A small friction clutch protects the nodding drive of a home robot when somebody pushes its head. A plastic worm wheel is squeezed between a fixed flange and the piece wanted here, which must turn with the flange's sleeve and slide along it.

The sleeve is 12 mm in diameter with two flats, 10.2 to 10.5 mm apart. The wheel's friction land runs from 13 mm radius outward, in a hollow of 20.5 mm radius and 3.5 mm depth. The flange on the far side grips out to 19.5 mm radius. From the near side a disc spring, 25 mm outside, presses with 515 N at about 12.2 mm radius.

The clutch slips at 3 N m, half of it through this piece. It must stay flat, or the slip torque will drift. Grease may reach it. Quantity: 20,000 a year.

Because the spring presses inside the friction land, it tries to dish the plate, and that sets the thickness. The moment is 515 x (16.4 - 12.2) / 2π = 344 N mm per radian. Treated as a ring, a 2 mm plate sees about 75 MPa at its bore. At 1 mm it would be four times that, about 300 MPa, and it could yield.

The outside is 39 mm, equal to the flange, so both faces grip the same ring of the wheel and 1 mm stays free in the hollow.

The bore is 12.2 mm with two flats 10.6 mm apart, enough to slide on the sleeve. Half the slip torque, 1.5 N m, acts on the ends of the flats as about 250 N each.

I stamp it from galvanised steel DX51D. Bore and outline are cut in one stroke of a compound die, which keeps the plate flat, and tumbling takes off the burr that would scrape the wheel.

CAD program (build123d, mm):

```python
"""Clutch plate."""

from build123d import *

clutch_r = 19.5
clutch_plate_t = 2
sleeve_d = 12
sleeve_flat = 5.2


def flatted(d, flat, on, both=False):
    """A round with a flat, or two, at that distance along the plane's x."""
    with BuildSketch(on) as outline:
        Circle(d / 2)
        with Locations((0 if both else flat - d, 0)):
            Rectangle(2 * flat if both else 2 * d, 2 * d, mode=Mode.INTERSECT)
    return outline.sketch


keyed = flatted(sleeve_d + 0.2, sleeve_flat + 0.1, Plane.XY, both=True)
with BuildPart() as part:
    with BuildSketch():
        Circle(clutch_r)
        add(keyed, mode=Mode.SUBTRACT)
    extrude(amount=clutch_plate_t)

result = part.part
```
